Carries a motor's power receptacle above its housing and protects the wiring below it. Datum: centre of the base, on the housing's flat top; y points to the motor's front.

- The housing ends 25 mm behind the datum, and the block may not pass it.
- Housing threads: M4 at x ±12.5; M5 for the earth lug at (-8, 9.5).
- Three 4 mm leads come up at (0, -8) in a sleeve 14.4 mm across.
- Receptacle: flange 42 mm square on a rubber gasket, four M3 screws on a 32 mm square. Its tail is 24 mm across, and the solder cups end 11.7 mm below the block's top.
- The earth lug with its washers and screw head stands 8.9 mm high, and needs bare metal under it. Its lead loops once round the others.
- IP65 at both joints, about 110 °C, the pull of a heavy cable.
- One per motor, 5,000 a year.

Height comes from the wiring. The block is 37 mm high with a 5 mm floor, so the cups end 25.3 mm above the base and the earth screw's head at 13.9 mm. That leaves 11.4 mm between them for the looped lead.

It is a die-cast box in A380, stiff enough for cable pull and conductive for the earth. The base is 50 mm square, and 3.5° of draft brings the top to 45.4 mm, still wider than the receptacle's flange. The cavity opens upward, so one core forms it, with the four screw bosses in its corners. The bosses are cored from below to avoid thick metal.

All housing screws go through the floor from inside, hidden under the receptacle. The base has a recess 1 mm deep for a gasket, within a 2 mm rim and with 9 mm lands round the screws. Rim and lands sit metal to metal. A passage of 14.9 mm at its narrowest clears the sleeve.

The part in CadQuery (millimetres):

```python
"""Connector block."""

import math
import cadquery as cq

FRAME = 180
STOCK = 0.5  # on machined faces
CLEARANCE = {3: 3.4, 4: 4.5, 5: 5.5}
LEAD_SPOT = (0, -8)
EARTH_SCREW_D, EARTH_SPOT = 5, (-8, 9.5)
GASKET_GAP = 1
BLOCK_W, BLOCK_H, BLOCK_DRAFT = 50, 37, 3.5
BLOCK_ROOM, BLOCK_FLOOR, BLOCK_SCREW_X, BLOCK_THREAD = 38, 5, 12.5, 6.5
BLOCK_RIM, BLOCK_LAND_D, BLOCK_PASSAGE = 2, 9, 15.5  # rim and lands seat on the housing
POWER_SOCKET = (42, 32, 36, 25)


def square_of(side):
    return [(x, y) for x in (-side / 2, side / 2) for y in (-side / 2, side / 2)]


BLOCK_SCREWS = [(BLOCK_SCREW_X, 0), (-BLOCK_SCREW_X, 0)]
BLOCK_HOLES = {4: BLOCK_SCREWS, EARTH_SCREW_D: [EARTH_SPOT]}


def rounded_square(side, radius):
    return cq.Sketch().rect(side, side).vertices().fillet(radius)


def block_recess():
    """The gasket's room in the block's base, between the rim and the lands round the screws."""
    side = BLOCK_W - 2 * BLOCK_RIM
    depth = GASKET_GAP + STOCK
    recess = (
        cq.Workplane("XY", origin=(0, 0, -STOCK))
        .placeSketch(rounded_square(side, 2))
        .extrude(depth, taper=5)
    )
    land_r = BLOCK_LAND_D / 2
    for x, y in [*BLOCK_SCREWS, EARTH_SPOT]:
        recess = recess.cut(
            cq.Solid.makeCone(
                land_r, land_r + depth * math.tan(math.radians(5)), depth, cq.Vector(x, y, -STOCK)
            )
        )
    return recess.faces(">Z").edges().fillet(0.5)


def room_section(inset=0):
    """The room's outline, drawn in by inset all round."""
    a = BLOCK_ROOM / 2 - inset
    b = BLOCK_ROOM / 2 - 12.4 / 2 - inset  # bosses of the receptacle's screws
    points = [
        (a, -b), (a, b), (b, b), (b, a), (-b, a), (-b, b),
        (-a, b), (-a, -b), (-b, -b), (-b, -a), (b, -a), (b, -b),
    ]
    inner = cq.selectors.BoxSelector((-b - 1, -b - 1, -1), (b + 1, b + 1, 1))
    return (
        cq.Sketch()
        .polygon(points + points[:1])
        .vertices(inner)
        .fillet(3.2 + inset)
        .reset()
        .vertices(">X or <X or >Y or <Y")
        .fillet(2.2 - inset)
        .reset()
    )


def connector_block_casting():
    top = BLOCK_H + STOCK
    casting = (
        cq.Workplane("XY", origin=(0, 0, -STOCK))
        .placeSketch(rounded_square(BLOCK_W, 3.5))
        .extrude(top + STOCK, taper=BLOCK_DRAFT)
        .faces(">Z")
        .edges()
        .fillet(1.5)
    )
    depth = top - BLOCK_FLOOR
    room = (
        cq.Workplane("XY", origin=(0, 0, BLOCK_FLOOR))
        .placeSketch(
            room_section(depth * math.tan(math.radians(1.5))),
            room_section().moved(cq.Location(cq.Vector(0, 0, depth))),
        )
        .loft(ruled=True)
        .faces("<Z")
        .edges()
        .fillet(0.8)
    )
    passage = cq.Solid.makeCone(
        BLOCK_PASSAGE / 2 - 0.3, BLOCK_PASSAGE / 2, BLOCK_FLOOR, cq.Vector(*LEAD_SPOT, 0)
    )
    casting = casting.cut(room).cut(block_recess()).cut(passage)

    # the bosses are cored from below
    core = (
        cq.Workplane(
            obj=cq.Solid.makeCone(3, 2, BLOCK_H - BLOCK_THREAD + STOCK, cq.Vector(0, 0, -STOCK))
        )
        .faces(">Z")
        .edges()
        .fillet(1)
    )
    for x, y in square_of(POWER_SOCKET[1]):
        casting = casting.cut(core.translate((x, y, 0)))
    return casting


block = connector_block_casting().intersect(
    cq.Workplane("XY").box(FRAME, FRAME, BLOCK_H, centered=(True, True, False))
)
for d, spots in BLOCK_HOLES.items():
    block = block.cut(
        cq.Workplane("XY").pushPoints(spots).circle(CLEARANCE[d] / 2).extrude(BLOCK_FLOOR)
    )
block = block.cut(
    cq.Workplane("XY", origin=(0, 0, BLOCK_H))
    .pushPoints(square_of(POWER_SOCKET[1]))
    .circle(3 / 2)
    .extrude(-(BLOCK_THREAD + 1))
)

result = block
```
